The operator steers a walk-behind tracked machine of about 420 kg by two handlebars. This is the right one.

Datum: the centre of its foot hole, at the underside of a 40 mm high square seat tube. That seat has a 25.3 mm hole through both its top and bottom walls, which are 3 mm thick. A fender lies flat against its underside, below the hole. A rubber grip for 25 mm tube, 125 mm deep, must end up level, pointing backwards, its axis 44 mm outboard and 535 mm up, with its closed end about 665 mm behind the datum. A cross plate 40 mm wide joins both bars from above, centred 494 mm back. A belt guard stands 42 mm inboard of the foot.

Loads: 300 N down on the grip, 604 mm back, together with 80 N from a stowed mast, 442 mm back. Outdoor use; 100 a year.

Grip and seat both call for 25 mm, so one tube of that size can run from foot to grip without a joint. The worst section is just above the seat: 300 N x 0.604 m + 80 N x 0.442 m = 217 N m. A 2.5 mm wall has a section modulus of 906 mm3, so the stress is 239 MPa. S235 would yield, so I take S355.

The foot stands straight through both walls of the seat, which holds it upright for welding and takes the moment as a couple. It ends flush with the underside, on the fender, so the lower wall bears over its whole 3 mm: 217 N m / 37 mm = 5.9 kN on 75 mm2 gives 78 MPa. A foot that started 2 mm higher would enter only 1 mm of that wall, and 6.0 kN would bear on 25 mm2 with 241 MPa, about the yield point of mild steel. Two bends of about 45 degrees then carry the bar back, up and 44 mm outboard, away from the belt guard. Both have a 50 mm centre-line radius, twice the diameter, so one bending die makes them. The level end leaves room for the cross plate and the full grip. The tube is painted after welding.

The model, in CadQuery:

```python
"""Right handlebar."""

import cadquery as cq

HANDLE_D = 25
HANDLEBAR_PATH = [(0, 0, 0), (0, 0, 75), (44, -459, 535), (44, -664, 535)]


def bent(points, d, radius, wall):
    path = cq.Wire.makePolygon([cq.Vector(*p) for p in points]).fillet(radius)
    return (
        cq.Workplane("XY", origin=points[0])
        .circle(d / 2)
        .circle(d / 2 - wall)
        .sweep(path, transition="transformed")
    )


result = bent(HANDLEBAR_PATH, HANDLE_D, 50, wall=2.5)
```
